Someone standing behind a robot works on its open laptop, which needs a carrier there. The laptop is 376 wide and 256 deep, with a base 19 thick, weighs 2.8 kg, opens to 150 degrees at most and draws its air from below. It should stick out as little as possible and come off without tools. The carrier fastens to the rear faces of two columns, which have M4 threads at y ±154, in two rows 205 mm apart in height. Painted trims start at y ±168.8 and must stay free. Between the columns a lift runs up and down, as near as 3 mm to the plane of their rear faces, and pushes with up to 250 N. A person may lean on the outer edge with 50 N. The robot drives about indoors with the laptop in place. We need one a year.

The further the laptop opens, the less it sticks out. With the screen upright and the keyboard hanging 32.5 degrees off the vertical it stands open at 147.5, inside the hinge's limit, and the tray ends about 158 mm behind the columns.

It is one 2.28 mm 5052 sheet, laser-cut and bent twice: a back leaf, a sloping leaf of 258 mm and a 19 mm lip on which the base stands. Hook-and-loop strips hold it beside a field of 8 mm holes, 176 x 224, that lets it breathe. The width of 330 clears the trims.

Leaning gives 50 x 156 = 7.8 N m, and the laptop adds about 1.9. With the tray's own weight, some 10 N m reaches the lower screws. Even if only the outer 50 mm of each side bore this, less a screw hole, it would be 10,000 x 6 / (91 x 2.28²) = 127 MPa, under the yield of about 190.

The back leaf is closed. A window in it would save about 0.35 kg, but the lift would pass its edges 3 to 7 mm away, and when the laptop is shut or off, a finger put through could be sheared there.

The sloping leaf has holes for the same reason. With the laptop off, a hand would fit through a single window there, and the rising lift could crush it against the bend, 45 mm further up. The 285 holes let air through but no finger, and the lift stays 30 mm away from them. They open 143 cm², a third of what the window would. The same bend can be reached from below and from the sides, under the tray. The tray doesn't close that way, so the robot needs a guard there before the lift runs with people about. The robot still lacks it. The designer of the rear cover, which ends 92 mm below the bend, is asked to shut the gap up to the tray, over the 274 mm between the columns.

The part in build123d (millimetres):

```python
"""Laptop tray. x points forward and z up from the floor; the columns' rear faces lie at x = -208."""

from math import cos, radians, sin, tan
from build123d import *

AFT = (-1, 0, 0)
UNDER = (Align.CENTER, Align.CENTER, Align.MAX)
CUT = Mode.SUBTRACT
HEAVY = 2.28
CLEAR = {2: 2.4, 2.5: 2.9, 3: 3.4, 4: 4.5, 5: 5.5, 6: 6.6}
COLUMN_BACK = -208
TRAY_Y, TRAY_TOP, TRAY_KNEE, TRAY_SLANT, TRAY_L = 165, 975, 712, 32.5, 258
LAPTOP = (376, 256, 19, 13)  # wide, deep, base, lid


def outline(points, plane=Plane.XY):
    """A flat face through the corners (x, y); a third number rounds that corner."""
    if sum(a[0] * b[1] - a[1] * b[0] for a, b in zip(points, [*points[1:], points[0]])) < 0:
        points = points[::-1]
    corners = []
    for before, here, after in zip([points[-1], *points], points, [*points[1:], points[0]]):
        at, r = Vector(here[:2]), here[2] if len(here) > 2 else 0
        back, on = (Vector(before[:2]) - at).normalized(), (Vector(after[:2]) - at).normalized()
        half = radians(back.get_angle(on)) / 2
        corners.append((at + back * r / tan(half), at + (back + on).normalized() * (r / sin(half) - r), at + on * r / tan(half)) if r else (at,))
    edges = []
    for here, after in zip(corners, [*corners[1:], corners[0]]):
        if len(here) > 1:
            edges.append(Edge.make_three_point_arc(*here))
        if (after[0] - here[-1]).length > 1e-6:
            edges.append(Edge.make_line(here[-1], after[0]))
    return plane * Face(Wire(edges))


def shifted(points, by, closed=True):
    """The corners after each side has moved to its left by its entry in by."""
    points, count, moved = [Vector(p[:2]) for p in points], len(points), []
    ways = [(points[(k + 1) % count] - points[k]).normalized() for k in range(count)]
    for k, at in enumerate(points):
        a, b = (k - 1, k) if closed or 0 < k < count - 1 else (max(k - 1, 0),) * 2
        turn = ways[a].cross(ways[b]).Z
        at += (ways[b] * by[a] - ways[a] * by[b]) / turn if abs(turn) > 1e-9 else Vector(-ways[a].Y, ways[a].X) * by[a]
        moved.append((at.X, at.Y))
    return moved


def strip(points, t, plane=Plane.XY):
    """The section of a bent sheet that lies to the left of the points; a third number is a rolled inside radius."""
    near, far = [p[:2] for p in points], shifted(points, [t] * len(points), closed=False)
    for k in range(1, len(points) - 1):
        a, b, c = (Vector(p[:2]) for p in points[k - 1:k + 2])
        r, left = points[k][2] if len(points[k]) > 2 else t, (b - a).cross(c - b).Z > 0
        near[k], far[k] = (*near[k], r + t * left), (*far[k], r + t * (not left))
    return outline(near + far[::-1], plane)


def spots(way, *points):
    """A hole pattern: one place for each screw head, with z pointing out of the work."""
    return [Location(Plane(p, z_dir=way)) for p in points]


def axis_of(at):
    return Plane(at).z_dir


def opposite(pattern):
    return [spots(Vector(axis_of(at).X, -axis_of(at).Y, axis_of(at).Z), (at.position.X, -at.position.Y, at.position.Z))[0] for at in pattern]


def both(pattern):
    """The pattern on both sides of the robot, mirrored."""
    return pattern + opposite(pattern)


def on(frame, pattern):
    return [frame * at for at in pattern]


def holes(pattern, d, home=Location(), depth=8):
    """Holes down from the places of a pattern, for a piece whose own origin lies at home."""
    with Locations(*on(home.inverse(), pattern)):
        Cylinder(d / 2, depth, align=UNDER, mode=CUT)


TRAY_SCREWS = spots(AFT, *[(COLUMN_BACK - HEAVY, -154, z) for z in (745, 950)])
TRAY = Location(Plane((COLUMN_BACK - HEAVY, 0, TRAY_KNEE), x_dir=(-sin(radians(TRAY_SLANT)), 0, -cos(radians(TRAY_SLANT))), z_dir=(-cos(radians(TRAY_SLANT)), 0, sin(radians(TRAY_SLANT)))))
AIR_HOLES = [TRAY * Pos(u, v) for u in range(54, 223, 12) for v in range(-108, 109, 12)]  # between the hook-and-loop strips

x = COLUMN_BACK - HEAVY
low, lip = ((TRAY * Pos(TRAY_L, 0, h)).position for h in (0, LAPTOP[2]))
with BuildPart() as tray:
    extrude(strip([(x, TRAY_TOP), (x, TRAY_KNEE), (low.X, low.Z), (lip.X, lip.Z)], HEAVY, Plane.XZ), TRAY_Y, both=True)
    holes(AIR_HOLES, 8)  # air for the laptop, but no way to the lift for a finger
    holes(both(TRAY_SCREWS), CLEAR[4])

result = tray.part
```
